A robot's hollow gear needs a closing plate on its output, clamped between the gear and the next link. Heights are from the gear's output face, outward.

- Gear: 85 mm across, centre bore 62.2 mm, sixteen M4 threads on a 77 mm circle, and a 4 mm dowel midway between two of them. An O-ring in its face, between 66 and 71 mm across, must be covered.
- Next link: a recess 85 mm wide and 3 mm deep centres on this plate. Its middle is open at 50 mm.
- Motor shaft: its 32 mm nose ends at 3 mm and turns at up to 1,920 rpm. A 32 × 42 × 4 mm lip seal must keep the gear's grease in there.
- A cable tube, 25 mm outside, is bonded in and turns with the output.
- Torque through the joint: 204 Nm repeatedly, 369 Nm in an emergency stop.
- 120 a year.

The plate centres four things on one axis: gear, link, seal and cable tube. That makes it a turned part, in 6061.

The disc is 84.9 mm across and 4 mm thick. The link's recess takes 3 mm of that, so the link seats on the plate and not on the gear. A 1.5 mm spigot, 62.1 mm across, enters the gear's bore. Sixteen 4.5 mm holes let the link's screws clamp plate and gear in one stack; in an emergency stop each carries 369 / (16 × 0.0385) = 600 N by friction. The dowel passes through a 4.2 mm hole.

The seal's seat, 42 mm wide and 4 mm deep, starts in the spigot and leaves only 1.5 mm of the disc. That is too little to bond a tube in. A boss 48 mm across and 5 mm high gives the tube a 5.5 mm seat and still passes the link's opening. Between the two, a 34 mm relief keeps the spinning nose 1 mm clear all round and 0.5 mm clear at its end.

CAD program (CadQuery, mm):

```python
"""Medium output plate."""

import math
import cadquery as cq

LEAD = 0.5  # lead-in chamfer
LINK_SLIP = 0.1  # off the diameter of a rim or spigot that centres in its H7 bore, H7/e7
CLEAR = {3: 3.4, 4: 4.5, 5: 5.5, 6: 6.6, 12: 13.5}
OUT_BOLTS = 16
DOWEL_AT = 180 / OUT_BOLTS
SEAL_WIDTH = 4
PLATE_BOSS = 5
PLATE_SPIGOT = 1.5

out_d = 85
out_circle = 77
spline_d = 62
screw = 4
nose_d = 32  # where the output plate's seal runs on the shaft
nose_seal_d = 42
tube_d = 25
plate = 4

nose_seal_z = SEAL_WIDTH - PLATE_SPIGOT
tube_z = nose_seal_z + 1
boss_d = nose_seal_d + 6


def chamfered(points):
    """An outline of (r, z) or (r, z, chamfer), with its chamfers drawn out."""
    out = []
    for before, here, after in zip(points[-1:] + points[:-1], points, points[1:] + points[:1]):
        if len(here) == 2:
            out.append(here)
            continue
        for other in (before, after):
            share = here[2] / math.dist(here[:2], other[:2])
            out.append((here[0] + (other[0] - here[0]) * share, here[1] + (other[1] - here[1]) * share))
    return out


rim, spigot, boss = (out_d - LINK_SLIP) / 2, (spline_d + 0.2 - LINK_SLIP) / 2, boss_d / 2
seal, free = nose_seal_d / 2, nose_d / 2 + 1
output_plate_section = [
    (tube_d / 2, plate + PLATE_BOSS), (boss, plate + PLATE_BOSS, LEAD), (boss, plate), (rim, plate, LEAD), (rim, 0, 0.3),
    (spigot, 0), (spigot, -PLATE_SPIGOT, 0.3), (seal, -PLATE_SPIGOT, LEAD), (seal, nose_seal_z), (free, nose_seal_z), (free, tube_z),
    (tube_d / 2, tube_z, 0.3),
]

part = cq.Workplane("XZ").polyline(chamfered(output_plate_section)).close().revolve(360, (0, 0, 0), (0, 1, 0))

result = (
    part.copyWorkplane(cq.Workplane("XY", origin=(0, 0, plate)))
    .polarArray(out_circle / 2, 0, 360, OUT_BOLTS)
    .hole(CLEAR[screw], plate)
    .polarArray(out_circle / 2, DOWEL_AT, 360, 1)
    .hole(screw + 0.2, plate)
)
```
